Six blocks behind a toy car's grille are threaded on one axle, which keeps them all square to each other. Each block is 7.8 mm wide, and they sit 8, 16 and 24 mm to each side of the middle, so the outermost faces lie 27.9 mm to each side of the middle. Their holes are crosses with arms 1.88 mm wide, 4.74 mm across one way and 4.9 mm the other. The axle may stand out by no more than 0.5 mm at either end. Blocks go on one at a time, by a child's hand, with less than 35 N; the same 35 N may push one block sideways against the next. 50,000 axles a year.

The cross is 4.8 mm over arms of 1.8 mm. It is 0.06 mm too big for the hole one way and 0.1 mm free the other, so each block pinches two arms and the rest slides. The arms have 0.08 mm of play in width, which keeps the blocks square enough.

Length is 55.8 mm, flush with the outer blocks. Both tips taper at 45° to 3.6 mm, so a child finds the hole.

Bending decides the strength, since 8.2 mm of axle is bare between the two inner blocks. If one is held and 35 N pushes the other across at its middle, 12.1 mm from the held one's face, that is 424 N mm on a section modulus of 7.0 mm³, or about 60 MPa. Acetal yields at about 65 MPa, so the axle holds, but with little to spare. Shear is slight: 35 N across a section of 14 mm² is 2.5 MPa. Acetal is chosen for its low friction against ABS blocks and because it wears little over many rebuilds.

In the injection mould two arms lie in the parting. The gate is in the end face, since a scar on an arm would spoil the grip where a block slides over it.

The model, in CadQuery:

```python
"""Axle 7."""

import cadquery as cq

PITCH = 8
AXLE_D, ARM = 4.8, 1.8


def axle_bar(start, end):
    """A length of cross axle along X with tapered tips."""
    length = end - start
    plane = cq.Workplane("YZ", origin=(start, 0, 0))
    cross = (
        plane.rect(2 * AXLE_D, ARM)
        .extrude(length)
        .union(plane.rect(ARM, 2 * AXLE_D).extrude(length))
    )
    return (
        plane.circle(AXLE_D / 2)
        .extrude(length)
        .faces("<X or >X")
        .chamfer(0.6)
        .intersect(cross)
    )


modules = 7

result = axle_bar(0.1 - modules * PITCH / 2, modules * PITCH / 2 - 0.1)
```
